The control box of a laboratory extruder needs its floor, back and roof; flat plates close both sides, and a welded front frame of 2 mm sheet, 382 mm wide and 285 mm high, holds a hinged console whose instruments reach 70 mm in from the front. Taking the pivot's axis at the floor's underside as datum, the front lies 80 mm forward, and the pivot's flange below has a 30 mm cable bore and four M5 threads on a 74 mm circle, at 45° to the box's middle line, with a 4 mm doubler plate inside. A relay board of 100 × 70 mm hangs on the back, centred 66 mm to the left and 213 mm up, and the console's lock, on the middle line 258 mm up, must be reached from behind with the console shut, through an opening that a 170 × 200 mm cover closes with screws on 155 × 185 mm; indoors, 40 a year.

Three walls in a row can be one folded sheet. Floor, back and roof are cut by laser from 2 mm DC01 and bent twice into a C, 382 mm wide and 285 mm high like the front frame.

The back stands 125 mm behind the pivot. That leaves 133 mm between the instruments and the back wall for the board and for wires that must follow the console as it opens.

The floor has the 30 mm cable hole and four 5.5 mm holes for the pivot's screws. The doubler spreads their pull, so the whole shell need not be thicker.

The opening in the back is 140 × 170 mm with 8 mm corners, centred 95 mm to the right and 165 mm up: beside the board, and with its edge 25 mm from the lock's line. Four 2.3 mm pilot holes round it take tapping screws. The laser leaves sharp edges, which could cut a hand that reaches through this opening for the lock, and chafe the cables in their hole as the box turns on its pivot. Both are therefore broken by 0.3 mm on both faces, before the sheet is bent. The box is powder-coated after welding.

The model, in build123d:

```python
"""Box shell."""

from functools import cache
from math import cos, radians, sin
from build123d import *

X, Y, Z = Vector(1, 0, 0), Vector(0, 1, 0), Vector(0, 0, 1)
O = (0, 0, 0)
CUT = Mode.SUBTRACT
BOTH = (-1, 1)
CLEAR = {3: 3.4, 4: 4.5, 5: 5.5, 6: 6.6, 8: 9, 10: 11, 12: 13.5}  # ISO 273, medium


def at(point, axis=Z, turn=0):
    """The place of a piece whose own z runs along axis. Its own x lies along y if the axis is x, else along x."""
    axis = Vector(axis).normalized()
    first = Y if abs(axis.X) > 0.999 else X
    return Plane(point, first - axis * first.dot(axis), axis).location * Rot(Z=turn)


def polar(radius, angle):
    return radius * cos(radians(angle)), radius * sin(radians(angle))


def circle_of(d, count, start=0):
    return [polar(d / 2, start + 360 * k / count) for k in range(count)]


def corners(a, b):
    return [(i * a / 2, j * b / 2) for i in BOTH for j in BOTH]


def about(size, middle=0):
    return middle - size / 2, middle + size / 2


LATCH_PILOT = 2.3
BOX_W = 386
BOX_Y = (-80, 125)
BOX_H = 285
BOX_T = 2
SPIGOT_SCREWS = circle_of(74, 4, 45)
SPIGOT_BORE = 30
HATCH, HATCH_AT, HATCH_LAP = (140, 170), (95, 165), 15  # in the box's back
HATCH_SCREWS = corners(*[size + HATCH_LAP for size in HATCH])
BOX_BACK = BOX_Y[1] - BOX_T
SHEET_EDGE = 0.3  # cut edges that a hand or a cable meets are broken by so much


def across(x):
    """Sketch plane (y, z) at x; it extrudes toward +x."""
    return Plane.YZ.offset(x)


def side(y):
    """Sketch plane (x, z) at y; it extrudes toward -y."""
    return Plane.XZ.offset(-y)


def level(z):
    return Plane.XY.offset(z)


def prism(points, plane, amount, mode=Mode.ADD, r=0):
    """Extrudes an outline. A corner's third number, or else r, is its radius."""
    with BuildSketch(plane) as sketch:
        flat = [p[:2] for p in points]
        area = sum(a[0] * b[1] - a[1] * b[0] for a, b in zip(flat, flat[1:] + flat[:1]))
        Polygon(*(flat if area > 0 else flat[::-1]), align=None)
        for p in points:
            if radius := (p[2] if len(p) > 2 else r):
                fillet(sketch.vertices().sort_by_distance((p[0], p[1], 0))[0], radius)
    extrude(sketch.sketch, amount, dir=plane.z_dir, mode=mode)


def block(x, y, z, mode=Mode.ADD, r=0, along=Z):
    """A block between three pairs of limits, its edges along one axis rounded by r."""
    (u, v, w), plane, way = ((y, z, x), across, 1) if along == X else ((x, z, y), side, -1) if along == Y else ((x, y, z), level, 1)
    with BuildSketch(plane(min(w) if way > 0 else max(w))) as sketch:
        with Locations((sum(u) / 2, sum(v) / 2)):
            size = abs(u[1] - u[0]), abs(v[1] - v[0])
            RectangleRounded(*size, r) if r else Rectangle(*size)
    extrude(sketch.sketch, abs(w[1] - w[0]), mode=mode)


def rods(d, starts, axis, length, mode=Mode.ADD):
    with Locations(*[at(p, axis) for p in starts]):
        Cylinder(d / 2, length, align=(Align.CENTER, Align.CENTER, Align.MIN), mode=mode)


def holes(d, mouths, axis, depth):
    rods(d, mouths, axis, depth, CUT)


def hole(d, mouth, axis, depth):
    rods(d, [mouth], axis, depth, CUT)


def folded(points, t, plane, width, r=None):
    """Bent sheet: points run along one face, and the metal lies to their left. r is the inside radius."""
    r = r or t
    line = [Vector(*p[:2]) for p in points]
    ways = [(b - a).normalized() for a, b in zip(line, line[1:])]
    near, far = [], []
    for k, p in enumerate(line):
        a, b = ways[max(k - 1, 0)], ways[min(k, len(ways) - 1)]
        q = p + Z.cross(a + b) * (t / (1 + a.dot(b)))
        turn, inside = a.cross(b).Z, points[k][2] if len(points[k]) > 2 else r
        radii = (0, 0) if abs(turn) < 1e-9 else (inside + t, inside) if turn > 0 else (inside, inside + t)
        near.append((p.X, p.Y, radii[0]))
        far.append((q.X, q.Y, radii[1]))
    prism(near + far[::-1], plane, width)


def box_outline(behind=0):
    front, back = BOX_Y
    return [(front + behind, 0), (back, 0), (back, BOX_H), (front + behind, BOX_H)]


@cache
def make_box_shell():
    with BuildPart() as part:
        folded(box_outline(BOX_T), BOX_T, across(BOX_T - BOX_W / 2), BOX_W - 2 * BOX_T)
        hole(SPIGOT_BORE, O, Z, BOX_T)
        holes(CLEAR[5], [(u, v, 0) for u, v in SPIGOT_SCREWS], Z, BOX_T)
        block(about(HATCH[0], HATCH_AT[0]), (BOX_BACK, BOX_Y[1]), about(HATCH[1], HATCH_AT[1]), CUT, r=8, along=Y)
        holes(LATCH_PILOT, [(HATCH_AT[0] + u, BOX_BACK, HATCH_AT[1] + v) for u, v in HATCH_SCREWS], Y, BOX_T)
        openings = [wire for face in part.faces() for wire in face.inner_wires() if wire.length > 2 * SPIGOT_BORE]  # the hatch and the cable hole, on both faces
        chamfer([edge for wire in openings for edge in wire.edges()], SHEET_EDGE)
    return part.part


result = make_box_shell()
```
